The back stop of a sheet metal shear hangs on two 25 mm rods, each pushed through a 25 mm bore in a cast iron carriage 100 mm long until its 34 mm collar meets the front face. The rod ends 1 mm inside the carriage's rear face and has an M8 thread there; a piece is needed that lets an M8 screw, with a lock washer of 13 mm outside diameter, draw the rod tight, though sheets are pushed against the stop by hand all day. The yearly need is 120, for a dry workshop.

The screw can only clamp the rod if something bears on the carriage and not on the rod's end. A plain disc does that: it spans the bore, and the 1 mm by which the rod is short stays open under it.

I make it 34 across, as large as the collar on the other face, so both ends press on the same ring, 417 mm² round the 25 mm bore. A standard M8 washer, 16 across, would drop into the bore. I make it 6 mm thick, since 4 mm would be too weak over the open bore: an M8 screw of class 8.8, tightened to the usual 25 N m, pulls with about 17 kN, and from the lock washer's rim to the bore's edge, 6 mm, that bends the disc with 17 000 × 6 / π = 32 500 N mm across its diameter, while the 25 mm of S235 beside the hole give way at 25 × 4² / 4 × 235 = 23 500 N mm. At 6 mm they bear 52 900 N mm, and a screw 20 mm long still reaches 12 mm into the rod's thread. The hole is 9, the normal clearance for M8.

It is laser cut from S235 sheet, tumbled to take off the burr, and zinc plated, since it stays unpainted.

CAD program (CadQuery, mm):

```python
"""End washer."""

import cadquery as cq

CLEAR = {4: 4.5, 5: 5.5, 6: 6.6, 8: 9, 10: 11, 12: 13.5, 16: 17.5}  # ISO 273 clearance holes
END_WASHER_D, END_WASHER_T = 34, 6

bore = CLEAR[8]
outside = END_WASHER_D
thick = END_WASHER_T

washer = cq.Workplane("XY").circle(outside / 2).circle(bore / 2).extrude(thick)

result = washer
```
